Half of a pneumatic toggle clamp's split head; the other half mirrors its cavity. 24 a year. From shaft axis and joint face: x toward the jaws, y toward the cylinder, z outward.
- Shaft, 25 mm: needle bearing 32 x 14 mm, outer end at z 25.
- Lever and links: to z 9.35; the lever's tip swings 34.5 mm from the shaft axis, from -y past -x. Rollers, 22 mm: on the rod's line, x -29, y -38 to 48.6, to z 20. Track: x -50 to -40, y -40 to 12, to z 21.
- Rod: 16 mm, with a 26 mm square collar that travels between y 22 and 98.6.
- Sensor rail: x -13 to 15, y 27 to 99, to z 6.
- Stop plunger: through the nose on the rod's line, 10 mm wide, to z 4. Its collar, to z 7, stops inside at y -41.
- Mount, x -69, z 22: M8 at y 38/66/94, 6 mm dowels at y 52/80.
- Jaw, x 15, z 22: M8 at y 38/72, dowel at y 55. Its plate covers y 30 to 90, to z 32.
- Cylinder cover, y 103: 29 mm boss on the rod's line; M5 17.7 mm beside and above it.
- The arm sweeps past at z 26, up to y 30.
- Bearing load 2.4 kN, rarely 12 kN. Grease inside, spatter outside.

The two bearing seats must line up across the joint. So the outline, this seat and the dowel holes are milled in one set-up, and the dowel holes go right through to be reamed from outside.

7075 keeps the clamp light and carries the bearing: 12 kN on 32 x 14 mm is 27 MPa. The seat is bored 31.96 mm for a drawn cup. A 1.5 mm lip toward the cavity stops the bearing.

Round the shaft the shell is 25 mm thick, 1 mm under the sweeping arm. Behind y 30 it grows to 32 mm, which leaves metal outside the M8 threads. The nose is rounded and bevelled.

The outline steps from x 20 to x 15 between y 15 and 27. The 12 mm radius at the step's foot runs on to y 29.4, so the jaw plate, which begins at y 30, lies flat. With the step 3 mm nearer the cylinder, the radius would run on to y 32.4, and stand 0.24 mm proud of the seat at the plate's edge. The plate lies on both halves, so the other half's designer is asked for the same step, at y 15 and 27.

The cavity is cut in steps: 9.5 mm for the links, deeper for rollers and track, with 4.5 mm corner radii. A channel 29.1 mm wide clears the rod, and its mouth centres the cover's boss. A narrow slot from the channel to the jaw side takes a position sensor. Four sunk M5 screws close the head.

The part in CadQuery (millimetres):

```python
"""Upper shell."""

from math import cos, radians, sin, tan
import cadquery as cq

RIGHT = (1, 0, 0)
LEFT = (-1, 0, 0)
REAR = (0, 1, 0)
UP = (0, 0, 1)
DOWN = (0, 0, -1)
PITCH = {5: 0.8, 8: 1.25}
TAP_DRILL = {5: 4.2, 8: 6.8}
CLEARANCE = {5: 5.5}
COUNTERBORE = {5: 10}
LEAD_IN = 0.5
DOWEL = 6
DOWEL_DEPTH = 12
BACK, FACE, HEAD_FACE, NOSE, SHELL_END = -69, 15, 20, -51, 103
HEAD_HALF, BLOCK_HALF, BLOCK_FROM, CROWN_R, NOSE_R = 25, 32, 30, 36, 6
FACE_FROM = 27  # the radius at the step's foot runs on for 2.4, and ends short of the jaw plate at y 30
HEAD_BEVEL, BEVEL_RUN_OUT = 4, 10  # round nose and crown; it fades out along the back, at this angle
FLUTE_X, FLUTE_DEEP = (-35, -7), 4
MOUNT_ROWS, MOUNT_DOWEL_ROWS, MOUNT_HALF, MOUNT_THREAD = (38, 66, 94), (52, 80), 22, 14
JAW_ROWS, JAW_DOWEL_ROW, JAW_THREAD = (38, 72), 55, 16
SHELL_SCREWS, SHELL_DOWELS = [(-58, -12), (12, -41), (9, 22), (-50, 80)], [(-10, -43), (-50, 52)]
SHELL_GRIP = 15
ROD_X = -29
LEVER = 26
PAST_CENTRE = 1
KNEE_Y = -LEVER - PAST_CENTRE
SIDE_PLAY = 0.15
ROOM = [(-38.5, -37), (10, -37), (15.5, -2), (15.5, 7), (6, 17), (-38.5, 17)]
ROOM_HALF, POCKET_R = 9.5, 4.5
ROLLER = 22
ROLLER_WAY_Y = (-41, 50)
ROLLER_WAY_HALF = 20.5
TRACK_Y, TRACK_THICK, TRACK_HALF, TRACK_PLAY, TRACK_END_PLAY = (-40, 12), 10, 21, 0.1, 0.4  # the rollers press its back onto the seat
CHANNEL, CHANNEL_FROM = 29.1, 14
NEEDLE_WIDE = 14
SHAFT_HOLE = 25.5
NEEDLE_SEAT = 31.96
PLUNGER_WIDE = 10
PLUNGER_HALF = 4
PLUNGER_PLAY = 0.1
RAIL_Y = (27, 99)
RAIL_HALF = 6
TIE_CIRCLE = 50
TIE_THREAD = 10


def span(x, y):
    """The corners of a rectangle, from its two ranges."""
    return [(x[0], y[0]), (x[1], y[0]), (x[1], y[1]), (x[0], y[1])]


def prism(points, height, z=0):
    """A polygon at height z, extruded upward."""
    return cq.Workplane("XY", origin=(0, 0, z)).polyline(points).close().extrude(height)


def upright(x, y):
    """Selects the blank's upright edge at x, y."""
    return cq.selectors.NearestToPointSelector((x, y, BLOCK_HALF / 2))


def hole_form(steps):
    (mouth, _), level = steps[0], LEAD_IN
    points = [(0, 0), (mouth / 2 + LEAD_IN, 0)]
    for d, depth in steps:
        points += [(d / 2, -level), (d / 2, -depth)]
        level = depth
    points.append((0, -level))
    return cq.Workplane("XZ").polyline(points).close().revolve(360, (0, 0, 0), (0, 1, 0)).val()


def holes(points, way, *steps):
    """Holes in the face that looks along way, each with a lead-in; steps are (diameter, depth) from the mouth in."""
    form = hole_form(steps)
    return cq.Compound.makeCompound([form.moved(cq.Location(cq.Plane(p, normal=way))) for p in points])


def blind_threads(points, way, d, depth):
    return holes(points, way, (d, depth), (TAP_DRILL[d], depth + round(3 * PITCH[d])))


def level(points, z):
    return [(x, y, z) for x, y in points]


def outside_at(y):
    """Half the thickness of the clamp's head."""
    return BLOCK_HALF if y > BLOCK_FROM else HEAD_HALF


TIE = TIE_CIRCLE / 2 * cos(radians(45))
TRACK_AT = (ROD_X - ROLLER / 2 - TRACK_THICK / 2, sum(TRACK_Y) / 2)
CROWN_AT = (BACK + CROWN_R, NOSE + CROWN_R)
BEVEL_CORNER = (CROWN_AT[0] - CROWN_R / tan(radians(45 + BEVEL_RUN_OUT / 2)), NOSE)

# the joint face is z = 0
shell = (
    prism([(BACK, NOSE), (HEAD_FACE, NOSE), (HEAD_FACE, FACE_FROM - 2 * NOSE_R), (FACE, FACE_FROM), (FACE, SHELL_END), (BACK, SHELL_END)], BLOCK_HALF)
    .edges(upright(BACK, NOSE)).fillet(CROWN_R)
    .edges(upright(HEAD_FACE, NOSE)).fillet(NOSE_R)
    .edges(upright(FACE, FACE_FROM)).fillet(2 * NOSE_R)
)

# the arm's cheeks sweep over the head
shell = shell.cut(prism(span((BACK, HEAD_FACE), (NOSE, BLOCK_FROM)), BLOCK_HALF, HEAD_HALF))

bevel_from = HEAD_FACE + 2 * HEAD_BEVEL
edge = (
    cq.Workplane("XY", origin=(0, 0, HEAD_HALF))
    .moveTo(bevel_from, NOSE)
    .lineTo(CROWN_AT[0], NOSE)
    .tangentArcPoint(
        (CROWN_AT[0] - CROWN_R * cos(radians(BEVEL_RUN_OUT)), CROWN_AT[1] - CROWN_R * sin(radians(BEVEL_RUN_OUT))),
        relative=False,
    )
    .lineTo(BEVEL_CORNER[0] - (BLOCK_FROM - NOSE) * tan(radians(BEVEL_RUN_OUT)), BLOCK_FROM)
)
bevel = (
    cq.Workplane("YZ", origin=(bevel_from, 0, 0))
    .polyline([(NOSE - 1, HEAD_HALF - HEAD_BEVEL - 1), (NOSE + HEAD_BEVEL + 1, HEAD_HALF + 1), (NOSE - 1, HEAD_HALF + 1)])
    .close()
    .sweep(edge)
)
shell = shell.cut(bevel)

shell = shell.cut(prism(span(FLUTE_X, (BLOCK_FROM, SHELL_END)), FLUTE_DEEP, BLOCK_HALF - FLUTE_DEEP))

# room for lever and links
shell = shell.cut(prism(ROOM, ROOM_HALF).edges("|Z").fillet(POCKET_R))

# the rollers' way
half = ROLLER / 2 + 2 * SIDE_PLAY
shell = shell.cut(prism(span((ROD_X - half, ROD_X + half), ROLLER_WAY_Y), ROLLER_WAY_HALF).edges("|Z").fillet(POCKET_R))

# seat of the track
shell = shell.cut(
    cq.Workplane("XY")
    .center(TRACK_AT[0] + TRACK_PLAY / 2, TRACK_AT[1])
    .slot2D(TRACK_Y[1] - TRACK_Y[0] + TRACK_END_PLAY, TRACK_THICK + TRACK_PLAY, 90)
    .extrude(TRACK_HALF + TRACK_PLAY)
)

# channel for rod and collar; its mouth pilots the cover
shell = shell.cut(
    prism(span((ROD_X - CHANNEL / 2, ROD_X + CHANNEL / 2), (CHANNEL_FROM, SHELL_END)), CHANNEL / 2)
    .edges("|Z and <Y").fillet(POCKET_R)
)

# slot for the sensor cassette; the jaw plate is its lid
shell = shell.cut(prism(span((ROD_X, HEAD_FACE), RAIL_Y), RAIL_HALF + PLUNGER_PLAY))

# guide of the release plunger, whose collar and head stop on the two faces of this wall
half = PLUNGER_WIDE / 2 + PLUNGER_PLAY
shell = shell.cut(prism(span((ROD_X - half, ROD_X + half), (NOSE, KNEE_Y)), PLUNGER_HALF + PLUNGER_PLAY))

shell = (
    shell
    .cut(holes([(0, 0, HEAD_HALF)], UP, (NEEDLE_SEAT, NEEDLE_WIDE), (SHAFT_HOLE, HEAD_HALF - ROOM_HALF)))
    .cut(blind_threads([(BACK, y, MOUNT_HALF) for y in MOUNT_ROWS], LEFT, 8, MOUNT_THREAD))
    .cut(holes([(BACK, y, MOUNT_HALF) for y in MOUNT_DOWEL_ROWS], LEFT, (DOWEL, DOWEL_DEPTH)))
    .cut(blind_threads([(FACE, y, MOUNT_HALF) for y in JAW_ROWS], RIGHT, 8, JAW_THREAD))
    .cut(holes([(FACE, JAW_DOWEL_ROW, MOUNT_HALF)], RIGHT, (DOWEL, DOWEL_DEPTH)))
    .cut(blind_threads([(ROD_X + x, SHELL_END, TIE) for x in (-TIE, TIE)], REAR, 5, TIE_THREAD))
)

# dowels right through, so that they are reamed from outside, in one set-up with the bearing's seat and the outline
for x, y in SHELL_DOWELS:
    shell = shell.cut(holes([(x, y, outside_at(y))], UP, (DOWEL, outside_at(y))))
shell = shell.cut(holes(level(SHELL_DOWELS, 0), DOWN, (DOWEL, DOWEL)))

for x, y in SHELL_SCREWS:
    top = outside_at(y)
    shell = shell.cut(holes([(x, y, top)], UP, (COUNTERBORE[5], top - SHELL_GRIP), (CLEARANCE[5], top)))

result = shell
```
